- Purpose: seal a cast cover to the side of a robot's cast shoulder. Each robot has one on either side, so 800 a year.
- Datum: x forward from the base axis, z up from the floor. The cover's rim has its foot at z = 230.3, with R3 corners, and upright edges at x = ±79. The front edge rises to z = 250, then follows a hollow arc of R229. The back edge rises to z = 264, then follows a round arc of R212. Both run into a barrel of R64 about (48, 385).
- Six M4 screws: (107.7, 391.3), (21.7, 438.9), (78, 313), (69, 239), (−69, 239), (−45, 364). The cover's bosses have a radius of 6.5. Round the barrel, the shoulder's face ends at an opening of R56.5 about the same centre.
- Closed joint 0.8 mm, milled faces.
- Grease inside, coolant mist and dust outside, 5 to 40 °C.

Both castings are stiff and milled, so solid rubber works here: 1 mm NBR sheet, which stands grease and coolant, squeezed by 20 % to 0.8 mm. The outline is symmetrical through its thickness, so one pattern turned over serves both sides.

The band runs from 0.3 to 5 mm inside the cover's edge. The screws don't all lie in it. The one at (78, 313) stands about 9.5 mm from the edge, 4.5 mm clear of the band. I put a land of 6.5 mm radius round each screw, the same as the cover's bosses. There it overlaps the band by 2 mm and keeps ring and lands in one piece.

The two screws on the barrel are the opposite case, only 4 mm from the edge. Their 4.5 mm holes leave 1.45 mm of rubber outside, and the land carries the seal round the inside. Only 1.25 mm of it is clamped there, between the hole and the shoulder's opening; the rest overhangs. That is narrow, but it lies right beside the screw, where the squeeze is surest.

The long arcs and separate lands cost a laser nothing extra, and a new outline needs no new tool.

The model, in build123d:

```python
"""Shoulder gasket, lying flat: its y is the height above the floor (the brief's z), and its thickness runs along z."""

import math
from build123d import *

J2_X, J2_Z = 48, 385  # shoulder axis, ahead of J1 and above the floor
GASKET = 1
FOAM = 1.5
DISTANCE_RING = {3: (3.2, 5), 4: (4.3, 6)}  # bore and outside
METRIC = {2.5: (0.45, 2.05, 2.9, 4.5, 2), 3: (0.5, 2.5, 3.4, 5.5, 2.5), 4: (0.7, 3.3, 4.5, 7, 3), 5: (0.8, 4.2, 5.5, 8.5, 4),
          6: (1, 5, 6.6, 10, 5), 8: (1.25, 6.8, 9, 13, 6)}
PITCH, TAP_DRILL, CLEARANCE, HEAD, KEY = ({d: row[k] for d, row in METRIC.items()} for k in range(5))


def polar(r, angle, centre=(0, 0)):
    return centre[0] + r * math.cos(math.radians(angle)), centre[1] + r * math.sin(math.radians(angle))


J2_AT = (J2_X, J2_Z)
YOKE_R, YOKE_FRONT, YOKE_BACK = 64, 79, -79
YOKE_UPRIGHT = (250, 264)  # its front and its back stand upright below these heights
YOKE_COVER_FOOT = 230.3
YOKE_HIGH_SCREWS = [polar(60, 6, J2_AT), polar(60, 116, J2_AT)]
YOKE_LOW_SCREWS = [(78, 313), (69, 239), (-69, 239), (-45, 364)]


def outline(circles):
    """The face inside circles (a, b, r) and their common tangents, anticlockwise. A negative r is hollow, 0 a sharp corner."""
    if len(circles) == 1:
        return Face(Wire.make_circle(circles[0][2], Plane((*circles[0][:2], 0))))
    pairs, headings, edges = list(zip(circles, circles[1:] + circles[:1])), [], []
    for (a0, b0, r0), (a1, b1, r1) in pairs:
        lean = (r0 - r1) / math.hypot(a1 - a0, b1 - b0)
        headings.append(math.atan2(b1 - b0, a1 - a0) + math.asin(math.copysign(1, lean) if abs(lean) > 1 - 1e-9 else lean))
    on = lambda c, t: Vector(c[0] + c[2] * math.sin(t), c[1] - c[2] * math.cos(t))
    for k, (this, following) in enumerate(pairs):
        t0, t1 = headings[k - 1], headings[k]
        if this[2]:
            turn = (t1 - t0) % math.tau if this[2] > 0 else -((t0 - t1) % math.tau)
            edges.append(Edge.make_three_point_arc(on(this, t0), on(this, t0 + turn / 2), on(this, t1)))
        if (on(this, t1) - on(following, t1)).length > 1e-4:
            edges.append(Edge.make_line(on(this, t1), on(following, t1)))
    return Face(Wire(edges))


def yoke_outline(r, front, back, foot, corner=3):
    """The side view of the yoke: a barrel about J2, a hollow front and a round back."""
    (front_z, back_z), ahead, behind = YOKE_UPRIGHT, front - J2_X, J2_X - back
    front_r = (ahead**2 + (J2_Z - front_z) ** 2 - r**2) / (2 * (r - ahead))
    back_r = (behind**2 + (J2_Z - back_z) ** 2 - r**2) / (2 * (behind - r))
    return [(back + corner, foot + corner, corner), (front - corner, foot + corner, corner), (front + front_r, front_z, -front_r),
            (*J2_AT, r), (back + back_r, back_z, back_r)]


def gasket(outer, inner, screws, d, land, foam=False):
    """A ring of sheet rubber or foam, widened round each screw. The holes in foam hold the distance rings."""
    with BuildPart() as ring:
        with BuildSketch():
            add(outline(outer))
            add(outline(inner), mode=Mode.SUBTRACT)
            with Locations(*screws):
                Circle(land)
            add(outline(outer), mode=Mode.INTERSECT)
            with Locations(*screws):
                Circle((DISTANCE_RING[d][1] if foam else CLEARANCE[d]) / 2, mode=Mode.SUBTRACT)
        extrude(amount=FOAM if foam else GASKET)
    return ring.part


edge = lambda by: yoke_outline(YOKE_R - by, YOKE_FRONT - by, YOKE_BACK + by, YOKE_COVER_FOOT + by)

result = gasket(edge(0.3), edge(5), YOKE_HIGH_SCREWS + YOKE_LOW_SCREWS, 4, 6.5)
```
